- The top plate of a robot's bag gripper: the whole gripper hangs from it.
- Datum: the tool flange's centre.
- Tool flange: 160 mm across, six M10 on a 125 mm circle from the x axis, a 10 mm dowel at (0, 62.5). A centring ring of 80.06 mm is pressed into the plate.
- Gripper frame: four M10 bolts at (-16, -96), (120, -96), (16, 96) and (-120, 96).
- A terminal box is held by two M5 screws at (126, 62) and (126, 92).
- Load: 120 kg with gripper and bag. With a 1 g swing, each frame bolt pulls with up to 1.7 kN.
- Mass counts, as the robot carries it at full reach.
- 120 a year.

Every gram here hangs on the end of the arm, so I use aluminium 6061-T6, cut flat from 12 mm plate.

The outer frame bolts lie 98 mm from the nearest flange screws. One such bolt bends the plate across its corner with 1,700 x 0.098 = 167 N m. Even if only 150 mm of the width bears it, that gives 167,000 / 3,600 mm³ = 46 MPa, a fifth of the 240 MPa at which 6061-T6 yields. The thickness therefore serves stiffness, and gives the pressed ring a seat of useful length.

The outline of 296 x 250 mm leaves 27 mm or more from the frame bolts to the edges, and just takes in the terminal box's screws. The corners are cut off by 18 mm, where they would carry nothing.

The 80 mm bore and the dowel hole are finished to size after cutting, since they place the gripper. The other bolt holes are plain 11 mm clearance; the two for the box are threaded M5.

The part in CadQuery (millimetres):

```python
"""Hand plate. x and y run from the tool flange's centre; the underside lies on z = 0, and the flange bears on the top, at z = 12."""

import math
import cadquery as cq

FLANGE_CIRCLE = 125
FLANGE_PILOT = 80
TOP_PLATE = (296, 250)
HAND_PLATE_T = 12
BEAM_Y = 96
BEAM_BOLTS = (-16, 120)
HAND_BOX_SCREWS = [(126, 62), (126, 92)]
CLEAR = {3: 3.4, 4: 4.5, 5: 5.5, 6: 6.6, 8: 9, 10: 11, 12: 13.5, 16: 17.5, 20: 22}


def polar(r, angle):
    return r * math.cos(math.radians(angle)), r * math.sin(math.radians(angle))


def ring(d, count, start=0):
    return [polar(d / 2, start + 360 * k / count) for k in range(count)]


FLANGE_SCREWS = ring(FLANGE_CIRCLE, 6)
FLANGE_PIN = [(0, FLANGE_CIRCLE / 2)]
HAND_BOLTS = [(s * x, -s * BEAM_Y) for s in (1, -1) for x in BEAM_BOLTS]

plate = (
    cq.Workplane("XY")
    .box(*TOP_PLATE, HAND_PLATE_T, centered=(True, True, False))
    .edges("|Z")
    .chamfer(18)
)

# The flange's pilot bore with its lead-in chamfer.
plate = (
    plate.faces(">Z")
    .workplane(origin=(0, 0, 0))
    .hole(FLANGE_PILOT)
    .faces(">Z")
    .edges("%CIRCLE")
    .chamfer(0.5)
)

plate = (
    plate.faces(">Z")
    .workplane(origin=(0, 0, 0))
    .pushPoints(FLANGE_SCREWS + HAND_BOLTS)
    .hole(CLEAR[10])
    .pushPoints(FLANGE_PIN)
    .hole(10)
    .pushPoints(HAND_BOX_SCREWS)
    .hole(5)
)

result = plate
```
